Shield the spinning blade of a robotic mower from feet and stones, yet let standing grass reach it; 4,000 a year. From the blade axis and the motor carrier's underside (z 0), where four 3.5 mm screws sit on a 59 mm circle at 45° to the direction of travel, the blade sweeps a 290 mm circle at z −32 to −34 on a 44 mm hub that passes through the part; all of this rises and falls together, with the lawn at z −59 at its lowest, and at its highest the lawn at z −94 and the chassis floor at z 6. A motor housing begins 160 mm behind the axis, 148 mm tyres turn on an axle 190 mm behind it with inner faces at ±160 mm, casters sweep 62 mm about points 204 mm ahead at ±130 mm, or 194 mm ahead when the nose is pushed in and up to 14 mm nearer the middle when it rocks, and a stone may push on the lower edge with 98 N.

The guard is a shallow bell, moulded in PP because that bends under a stone where a stiffer plastic might crack. Walls are 3 mm thick. The roof lies flat on the carrier, and a 46 mm hole clears the hub.

The skirt reaches z −40 in front and −42 behind, 6 to 8 mm below the blade. At the lowest cut that leaves 17 to 19 mm over the lawn. It follows the room between wheels and housing: about 12 mm from the blade tips in front and 5 mm at the rear.

A closed skirt would flatten the grass. So 19 slots, about 7 mm wide, form a comb over the front quarter and let the blades of grass stand up. Each tooth between them is backed by a 2 mm rib that begins 5 mm outside the blade's circle.

The push of a stone runs from the comb through seven ribs under the roof to a ring round the screws. Five more brace sides and rear. The roof has twelve slots, 7 mm wide. For feet the highest cut is the worst: the skirt then stands 52 to 54 mm over the lawn, and toes can get under it to the blade. Protection of feet must be proved with test probes, at that height too; if one touches the blade there, the highest cut must come down.

The part in FreeCAD (millimetres):

```python
"""Guard. x runs rearward from the blade's axis; the carrier's underside, z 0 in the brief, is at z 74 here."""

import math
import FreeCAD as App
import Part
from FreeCAD import Vector

SIDES = (-1, 1)  # left, right


def both(spots):
    """The spots of the right side, and their twins on the left."""
    return [(x, side * y) for side in SIDES for x, y in spots]


def round_about(radius, count, first=0, centre=(0, 0)):
    """Spots evenly spaced on a circle."""
    turns = [math.radians(first + 360 * k / count) for k in range(count)]
    return [(centre[0] + radius * math.cos(t), centre[1] + radius * math.sin(t)) for t in turns]


def whole(half):
    """A symmetric outline from the corners (x, y, radius) of its right half, front to rear."""
    return [(x, -y, r) for x, y, r in half if y] + half[::-1]


WALL = 3
RIB_DRAFT = 0.5
CLEAR = 4
BLADE_R = 145
BOSS_D = 44
GUARD = whole([(-160, 33, 30), (-118, 124, 20), (-67, 154, 20), (107, 173, 14), (153, 72, 30)])
GUARD_BAND, GUARD_Z, BAND_LEAN = 56, 74, 28
CROWN_X, CROWN_R, GUARD_FALL = 100, 140, 5.5  # the roof is level within this circle, and falls from it
SKIRT_LINE, TOOTH_PITCH, TOOTH_H, COMB_STEP, COMB_SLOTS = [(-112, 34), (-70, 34), (98, 32)], 7, 4, 5, 19  # 17 above the ground at the lowest cut
COMB_FIRST, COMB_RIB_R = 180 - COMB_STEP * (COMB_SLOTS - 1) / 2, BLADE_R + 5  # a rib backs each tooth of the comb
SLOTS, SLOT_W = [((-78, 70), (-51, 134)), ((-45, 64), (-22, 143)), ((-12, 63), (5, 147)), ((12, 69), (29, 149)), ((41, 77), (53, 151))], 7
BOWED_SLOT, GUARD_EYE = ((71, 83), (78, 117), (79, 153)), (-101, 78)
GUARD_RING, GUARD_RIB_Z, GUARD_RIBS = 34.5, 54, [(0, 0), (35, 35), (100, 81), (150, 150), (160, 162.5), (170, 172.5), (180, 180)]  # each rib by its angles at the ring and at the rim
GUARD_SCREWS = round_about(29.5, 4, 45)


def outline(corners, z, grow=0):
    """A wire at height z from corners (x, y, radius), grown outward by so much."""
    area = sum(a[0] * b[1] - b[0] * a[1] for a, b in zip(corners, corners[1:] + corners[:1]))
    corners = corners if area > 0 else corners[::-1]
    spots, ends, edges = [Vector(c[0], c[1], z) for c in corners], [], []
    for k, corner in enumerate(corners):
        come = (spots[k] - spots[k - 1]).normalize()
        go = (spots[(k + 1) % len(spots)] - spots[k]).normalize()
        turn = math.atan2(come.cross(go).z, come.dot(go))
        out = Vector(come.y + go.y, -come.x - go.x, 0).normalize()
        tip = spots[k] + out * (grow / math.cos(turn / 2))
        radius = max(corner[2] + math.copysign(1, turn) * grow, 1) if len(corner) > 2 and corner[2] else 0
        reach = radius * abs(math.tan(turn / 2))
        ends.append((tip - come * reach, tip + go * reach, tip - out * math.copysign(radius / math.cos(turn / 2) - radius, turn)))
    for k, (start, end, middle) in enumerate(ends):
        edges.append(Part.LineSegment(ends[k - 1][1], start).toShape())
        if (end - start).Length > 1e-6:
            edges.append(Part.Arc(start, middle, end).toShape())
    return Part.Wire(edges)


def prism(corners, z0, z1, grow, draft):
    """A solid on an outline from z0 to z1; it narrows on the way by its draft."""
    return Part.makeLoft([outline(corners, z0, grow), outline(corners, z1, grow - lean(abs(z1 - z0), draft))], True, True)


def rib(a, b, root, tip, thick):
    """A drafted rib from a to b, so thick at its tip."""
    a, b = Vector(a[0], a[1], 0), Vector(b[0], b[1], 0)
    side = Vector(a.y - b.y, b.x - a.x, 0).normalize() * (thick / 2)
    corners = [(p.x, p.y) for p in (a - side, b - side, b + side, a + side)]
    return prism(corners, root, tip, lean(abs(tip - root), RIB_DRAFT), RIB_DRAFT)


def across(profile, y0, y1):
    """Extrudes a side view of (x, z) from y0 to y1."""
    points = [Vector(x, y0, z) for x, z in profile]
    return Part.Face(Part.makePolygon(points + points[:1])).extrude(Vector(0, y1 - y0, 0))


def slot(spots, width, z, height):
    """A round-ended slot along a line between two spots, or along an arc through three."""
    spots = [Vector(x, y, z) for x, y in spots]
    bowed = len(spots) == 3
    path = (Part.Arc(*spots) if bowed else Part.LineSegment(*spots)).toShape()
    first, last = path.FirstParameter, path.LastParameter
    left, right, ahead = [], [], []
    for t in (first, (first + last) / 2, last):
        spot, along = path.valueAt(t), path.tangentAt(t) * (width / 2)
        side = Vector(0, 0, 1).cross(along)
        left.append(spot + side)
        right.append(spot - side)
        ahead.append(along)
    if bowed:
        flanks = [Part.Arc(*right), Part.Arc(*left[::-1])]
    else:
        flanks = [Part.LineSegment(right[0], right[2]), Part.LineSegment(left[2], left[0])]
    far = Part.Arc(right[2], path.valueAt(last) + ahead[2], left[2])
    near = Part.Arc(left[0], path.valueAt(first) - ahead[0], right[0])
    wire = Part.Wire([c.toShape() for c in (flanks[0], far, flanks[1], near)])
    return Part.Face(wire).extrude(Vector(0, 0, height))


def lean(height, draft):
    return height * math.tan(math.radians(draft))


def guard_form(inset):
    """The guard above its skirt: the outside, or with an inset the room inside."""
    top, reach = GUARD_Z - inset, 300
    form = prism(GUARD, GUARD_BAND, top + 1, -inset * 1.1, BAND_LEAN)
    fall = lean(reach - CROWN_R, GUARD_FALL)
    roof = Part.makeCylinder(reach, top - fall, Vector(CROWN_X, 0, 0))
    roof = roof.fuse(Part.makeCone(reach, CROWN_R, fall, Vector(CROWN_X, 0, top - fall)))
    return form.common(roof)


def skirt_edge():
    """The toothed lower edge of the guard in side view."""
    (x0, z0), (x1, z1), (x2, z2) = SKIRT_LINE
    edge = []
    for k in range((x2 - x0) // TOOTH_PITCH):
        x = x0 + k * TOOTH_PITCH
        z = z1 + (z2 - z1) * max(x - x1, 0) / (x2 - x1)
        edge += [(x + 1.2, z), (x + 2.2, z + TOOTH_H), (x + 4.8, z + TOOTH_H), (x + 5.8, z)]
    return [(-180, z0), *edge, (180, edge[-1][1]), (180, 0), (-180, 0)]


def guard_ribs():
    """A ring round the screws, ribs from it to the rim, between the slots, and a rib from the roof down each tooth of the comb."""
    room = guard_form(WALL / 2)
    room = room.fuse(prism(GUARD, GUARD_BAND, SKIRT_LINE[0][1], -WALL / 2 * 1.1, 0))
    base, height = Vector(0, 0, GUARD_RIB_Z), GUARD_Z - GUARD_RIB_Z
    ring = Part.makeCone(GUARD_RING + 1, GUARD_RING + 1.2, height, base)
    ring = ring.cut(Part.makeCone(GUARD_RING - 1, GUARD_RING - 1.2, height, base))
    ribs = []
    for inner, outer in sorted({(side * a % 360, side * b % 360) for a, b in GUARD_RIBS for side in SIDES}):
        ribs.append(rib(*round_about(GUARD_RING, 1, inner), *round_about(190, 1, outer), GUARD_Z, GUARD_RIB_Z, 2))
    for angle in (COMB_FIRST + COMB_STEP * (k + 0.5) for k in range(COMB_SLOTS - 1)):
        ribs.append(rib(*round_about(COMB_RIB_R, 1, angle), *round_about(180, 1, angle), GUARD_Z, SKIRT_LINE[0][1] + 1, 2))
    return ring.multiFuse(ribs).removeSplitter().common(room)


# Skirt, toothed along the sides, with a comb in front that stands the grass up
guard = prism(GUARD, GUARD_BAND, 15, 0, RIB_DRAFT)
guard = guard.cut(prism(GUARD, 15, GUARD_BAND, -WALL * 1.1 + lean(GUARD_BAND - 15, RIB_DRAFT), RIB_DRAFT))
guard = guard.cut(across(skirt_edge(), -180, 180))
comb = []
for angle in (COMB_FIRST + COMB_STEP * k for k in range(COMB_SLOTS)):
    comb.append(rib(*round_about(140, 1, angle), *round_about(180, 1, angle), 30, GUARD_BAND - 3, 7))
guard = guard.cut(comb)
guard = guard.fuse(guard_form(0))
guard = guard.cut(guard_form(WALL))
guard = guard.fuse(guard_ribs()).removeSplitter()

floor = GUARD_BAND + 4
holes = []
for side in SIDES:
    for ends in SLOTS + [BOWED_SLOT]:
        holes.append(slot([(x, side * y) for x, y in ends], SLOT_W, floor, 20))
holes.append(Part.makeCylinder(BOSS_D / 2 + 1, 20, Vector(0, 0, floor)))
for x, y in both([GUARD_EYE]):
    holes.append(Part.makeCylinder(5, 20, Vector(x, y, floor)))
for x, y in GUARD_SCREWS:
    holes.append(Part.makeCylinder(CLEAR / 2, 20, Vector(x, y, floor)))
guard = guard.cut(holes)

result = guard.removeSplitter()
Part.show(result)
```
